- Carries the footpad under a pool cleaner's hood. The owner must release it by hand, yet it holds when 100 N hangs from its centre.
- Datum: floor under the footpad's centre; x forward, z up, mm.
- Above: the frame's foot, underside z 29.5. Screw heads, 6.6 across, hang 2.9 below it at (16, ±42) and (60, ±39); no water may leak past them. At (38, ±41) the foot, 2.6 thick there, has notches 4.1 wide for dowels.
- Front: a slot in the frame, rear face x 45.8, 35.5 wide and 4.1 long at its top, with a ledge on top at z 48.2. The tube slopes up forward over it, its underside at z 52.6 above x 46.8.
- Rear: a ledge in the hood, front edge x -64, 32 wide, top z 45.2, under a window from x -65.4 to -55.4.
- Sides: the hood's walls, inner faces at about y ±70.5, ±63.7 and ±56.5 where x is 45, 62 and 75.5.
- Below: the footpad's rim, of soft TPU, top z 27, with a bead 120 across whose underside is at z 20, over a groove 116.4 across. Its bore is 111.5 across, the flange under the groove has its top at z 16.5, and a keyway at the front is 6 wide and 3 deep.
- A valve 43.2 across passes at 45 degrees, centred on x -14.
- Pool water. 20,000 a year.

Holding 100 N and yielding to a thumb calls for snaps, moulded in one with a 2.5 mm ASA plate. A sprung catch takes the rear ledge and a plain hook the front one. By their distances the catch bears 41 N and the hook 59 N. Both barbs bite 1.1 mm.

The catch's arm is up to 2.3 mm thick at its root and 16 mm long up to the barb. Bending it 1.1 mm strains it by 1.5 x 2.3 x 1.1 / 16² = 1.5 percent, which ASA stands for occasional use. Its top is the button in the window. Two cheeks beside it and three ribs, 8 mm deep, under the plate keep the plate from bowing and tilting the catch open.

Six clips, 16 mm wide, reach 1.6 mm under the footpad's bead. An oval of 65 x 44 mm lets the valve through. Closed cups cover the screw heads, so water can't bypass the footpad there. Windows through the plate form every barb without slides.

The model, in build123d:

```python
"""Base. Its z starts at the plate's underside, 27 mm above the floor."""

import math
from build123d import *

DRAFT = 0.6
PLAY = 0.2
LEAN = 45
TRACK_R = 59
PAD_FLANGE_TOP = 16.5
PAD_WALL = 3.5
PAD_BEAD, PAD_BEAD_Z, PAD_GROOVE_R = 1, 20, 58.2
PAD_KEY_W, PAD_KEY_H = 6, 3
BASE_Z, BASE_T, BASE_R = 27, 2.5, 72
BASE_EAR = [(45, 70), (62, 63.1), (75.5, 55.8)]  # it lies against the hood's wall
BASE_TOP = BASE_Z + BASE_T
THROAT_R = 22
INLET_X = -14
SPIGOT_R, SPIGOT_H = TRACK_R - PAD_WALL + 0.1, 3
CLIP_ANGLES = [side * angle for angle in (30, 98, 152) for side in (-1, 1)]
CLIP_R, CLIP_W, CLIP_T = TRACK_R + PAD_BEAD + PLAY, 16, 2
SKIRT_FROM, SKIRT_TO, SKIRT_R, SKIRT_Z = 107, 142, 65, 17.5
POST_X, POST_Y, POST_W, POST_T = -68.5, 8, 9, 4
BARB, BARB_LAND, LEAD_IN = 1.1, 0.4, 25  # the barbs' ramps lean so many degrees from the way in
BARB_H = BARB_LAND + (BARB + PLAY) / math.tan(math.radians(LEAD_IN))
CATCH_W = 30
BUTTON_FRONT = -58
BUTTON_TOP = 54.5
CATCH_X, CATCH_T, CATCH_LEDGE, CATCH_BARB_W = -63.8, 1.7, 45.4, 14  # the arm's back, right under its barb
BASE_RIB_X, BASE_RIB_Y, BASE_RIB_T, BASE_RIB_H = 25, 24, 1.6, 8  # ribs under the plate, round the inlet
CHEEK_X, CHEEK_Y, CHEEK_L, CHEEK_H = -59.5, 17.6, 19, 7  # ribs on the plate, beside the catch
HOOK_X, HOOK_W, HOOK_T, HOOK_LEDGE, HOOK_TOP = 46, 35, 2.3, 48.4, 52.2
SCREWS = [(x, side * y) for x, y in ((16, 42), (60, 39)) for side in (-1, 1)]
CUP_D, CUP_DEPTH, CUP_WALL = 7.4, 3.3, 1.6  # room for the screws' heads
DOWELS, DOWEL_D, DOWEL_H = [(38, -41), (38, 41)], 4, 2.5


def turned(corners, start=0):
    """The half section of a round piece, from (radius, height) corners; start is the height of its origin."""
    with BuildSketch(Plane.XZ) as section:
        with BuildLine():
            Polyline(*((r, z - start) for r, z in corners), close=True)
        make_face()
    return section.sketch.face()


def above_base(corners):
    """Corners (x, z), taken from the base plate's underside."""
    return [(x, z - BASE_Z) for x, z in corners]


def clip_window():
    """The way through the plate down to a clip's barb."""
    with BuildPart() as window:
        with BuildSketch(Plane.XY.offset(PAD_BEAD_Z - 0.1 - BASE_Z)):
            with Locations((CLIP_R - 1, 0)):
                Rectangle(2, CLIP_W + 1)
        extrude(amount=BASE_TOP - PAD_BEAD_Z + 1, taper=-DRAFT)
    return window.part


def catch_windows():
    """The ways through the plate up to the catch: behind its arm to the barb, and before it to the button's underside."""
    front = CATCH_X + CATCH_T
    with BuildPart() as windows:
        with BuildSketch(Plane.XY.offset(CATCH_LEDGE - BASE_Z)):
            with Locations((CATCH_X, 0)):
                Rectangle(BARB + 1, CATCH_BARB_W + 0.6, align=(Align.MAX, Align.CENTER))
        extrude(amount=BASE_Z - CATCH_LEDGE, taper=-DRAFT)
        with BuildSketch(Plane.XZ):
            Polygon(*above_base([(front + 0.4, BASE_Z), (BUTTON_FRONT + 0.8, BASE_Z), (BUTTON_FRONT + 0.5, BUTTON_TOP - 2),
                                 (BUTTON_FRONT, BUTTON_TOP - 2), (front + 0.1, CATCH_LEDGE + BARB_H - 0.3)]), align=None)
        extrude(amount=CATCH_W / 2 + 0.5, both=True)
    return windows.part


def screw_cups():
    """The room for the screws' heads."""
    with BuildPart() as cups:
        with BuildSketch(Plane.XY.offset(BASE_T - CUP_DEPTH)):
            with Locations(*SCREWS):
                Circle(CUP_D / 2)
        extrude(amount=CUP_DEPTH, taper=-2)
    return cups.part


def hook_window():
    """The way through the plate up to the front hook's barb. The frame's foot closes all but a slit 0.6 mm wide along the hook."""
    with BuildPart() as window:
        with BuildSketch(Plane.XY.offset(HOOK_LEDGE - BASE_Z)):
            with Locations((HOOK_X + 0.2, 0)):
                Rectangle(BARB + 2, HOOK_W + 0.6, align=(Align.MAX, Align.CENTER))
        extrude(amount=BASE_Z - HOOK_LEDGE, taper=-DRAFT)
    return window.part


foot = PAD_FLANGE_TOP + PLAY
with BuildPart() as base:
    with BuildSketch():
        Circle(BASE_R)
        with BuildLine():
            Line((0, BASE_EAR[0][1]), BASE_EAR[0])
            ThreePointArc(*BASE_EAR)
            Line(BASE_EAR[-1], (BASE_EAR[-1][0], 0))
            mirror(about=Plane.XZ)
            Line((0, -BASE_EAR[0][1]), (0, BASE_EAR[0][1]))
        make_face()
        with Locations((INLET_X, 0)):
            Ellipse(THROAT_R / math.sin(math.radians(LEAN)) + 1.5, THROAT_R, mode=Mode.SUBTRACT)
    extrude(amount=BASE_T)
    with BuildPart(mode=Mode.PRIVATE) as clip:  # holds the footpad by its bead
        with BuildSketch():
            with Locations((CLIP_R + CLIP_T / 2 - 1, 0)):
                Rectangle(CLIP_T + 2.3, CLIP_W)
        extrude(amount=foot - BASE_Z, taper=DRAFT)
        with BuildSketch(Plane.XZ):
            barb = PAD_GROOVE_R + PLAY
            Polygon(*above_base([(barb - 0.15, BASE_Z), (barb, PAD_BEAD_Z - 1), (CLIP_R + 0.6, foot),
                                 (barb - 2, foot), (barb - 2, BASE_Z)]), align=None)
        extrude(amount=CLIP_W, both=True, mode=Mode.SUBTRACT)
    for angle in CLIP_ANGLES:
        with Locations(Rot(0, 0, angle)):
            add(clip.part)
            add(clip_window(), mode=Mode.SUBTRACT)
    skirt = turned([(SKIRT_R - 1.8, BASE_Z), (SKIRT_R - 1.6, SKIRT_Z), (SKIRT_R - 0.2, SKIRT_Z), (SKIRT_R, BASE_Z)], BASE_Z)
    for start in (SKIRT_FROM, -SKIRT_TO):  # skirts, which keep leaves out from under the hood
        revolve(Rot(0, 0, start) * skirt, revolution_arc=SKIRT_TO - SKIRT_FROM)
    with BuildSketch():
        with Locations((POST_X, -POST_Y), (POST_X, POST_Y)):  # posts, which do the same at the rear
            Rectangle(POST_T, POST_W)
    extrude(amount=foot - BASE_Z, taper=DRAFT)
    revolve(turned([(SPIGOT_R - 1.8, 0), (SPIGOT_R - 1.7, -SPIGOT_H), (SPIGOT_R - 0.8, -SPIGOT_H),  # it backs the footpad's wall
                    (SPIGOT_R - 0.05, 1.2 - SPIGOT_H), (SPIGOT_R, 0)]))
    with BuildPart():  # ribs, which keep the plate flat between catch and hook; their ends leave the footpad's wall free to give
        with BuildSketch():
            with GridLocations(1, 2 * BASE_RIB_Y, 1, 2):
                Rectangle(2 * SPIGOT_R, BASE_RIB_T)
            with Locations((BASE_RIB_X, 0)):
                Rectangle(BASE_RIB_T, 2 * SPIGOT_R)
        extrude(amount=-BASE_RIB_H, taper=DRAFT)
        revolve(turned([(0, 0), (SPIGOT_R - 1.2, 0), (SPIGOT_R - 1.2, -SPIGOT_H), (SPIGOT_R - 5, -BASE_RIB_H), (0, -BASE_RIB_H)]), mode=Mode.INTERSECT)
    with BuildSketch(Plane.XY.offset(BASE_T)):  # cheeks, which keep the catch's root from tilting
        with Locations((CHEEK_X, -CHEEK_Y), (CHEEK_X, CHEEK_Y)):
            Rectangle(CHEEK_L, BASE_RIB_T)
    extrude(amount=CHEEK_H, taper=DRAFT)
    with BuildSketch():
        with Locations((SPIGOT_R + 1, 0)):  # key for the footpad
            Rectangle(PAD_WALL + 0.5, PAD_KEY_W - 2 * PLAY)
    extrude(amount=PLAY - PAD_KEY_H, taper=DRAFT)
    with BuildPart():  # a sprung arm, whose button lies in the hood's window
        with BuildSketch(Plane.XZ):
            Polygon(*above_base([(CATCH_X - 0.2, BASE_TOP), (BUTTON_FRONT + 0.3, BASE_TOP), (BUTTON_FRONT, BUTTON_TOP),
                                 (BUTTON_FRONT - 0.6, BUTTON_TOP), (CATCH_X, CATCH_LEDGE + BARB_H + 1)]), align=None)
        extrude(amount=CATCH_W, both=True)
        with BuildSketch(Plane.XY.offset(BASE_T)):
            Rectangle(2 * BASE_R, CATCH_W + 0.4)
        extrude(amount=BUTTON_TOP, taper=DRAFT, mode=Mode.INTERSECT)
    with BuildSketch(Plane.XZ):  # its barb
        tip = CATCH_X - PLAY - BARB
        Polygon(*above_base([(tip, CATCH_LEDGE), (CATCH_X + 0.5, CATCH_LEDGE), (CATCH_X + 0.5, CATCH_LEDGE + BARB_H),
                             (CATCH_X, CATCH_LEDGE + BARB_H), (tip, CATCH_LEDGE + BARB_LAND)]), align=None)
    extrude(amount=CATCH_BARB_W / 2, both=True)
    add(catch_windows(), mode=Mode.SUBTRACT)
    with BuildPart():  # the front hook, which latches on the frame's ledge, under the tube
        with BuildSketch(Plane.XZ):
            barb, front = HOOK_X - PLAY - BARB, HOOK_X + HOOK_T
            Polygon(*above_base([(barb - 0.3, BASE_TOP), (front + 0.3, BASE_TOP), (front, HOOK_TOP), (HOOK_X + 0.8, HOOK_TOP),
                                 (HOOK_X, HOOK_LEDGE + BARB_H), (barb, HOOK_LEDGE + BARB_LAND)]), align=None)
        extrude(amount=HOOK_W, both=True)
        with BuildSketch(Plane.XY.offset(BASE_T)):
            Rectangle(2 * BASE_R, HOOK_W + 0.4)
        extrude(amount=HOOK_TOP, taper=DRAFT, mode=Mode.INTERSECT)
    add(hook_window(), mode=Mode.SUBTRACT)
    with BuildPart(mode=Mode.PRIVATE) as dowel:  # for the frame
        revolve(turned([(0, 0), (DOWEL_D / 2, 0), (DOWEL_D / 2 - 0.05, DOWEL_H - 0.5), (DOWEL_D / 2 - 0.5, DOWEL_H), (0, DOWEL_H)]))
    with Locations(*((x, y, BASE_T) for x, y in DOWELS)):
        add(dowel.part)
    with BuildSketch():  # closed cups, so that no water passes the screws
        with Locations(*SCREWS):
            Circle(CUP_D / 2 + CUP_WALL)
    extrude(amount=BASE_T - CUP_DEPTH - CUP_WALL, taper=2)
    add(screw_cups(), mode=Mode.SUBTRACT)

result = base.part
```
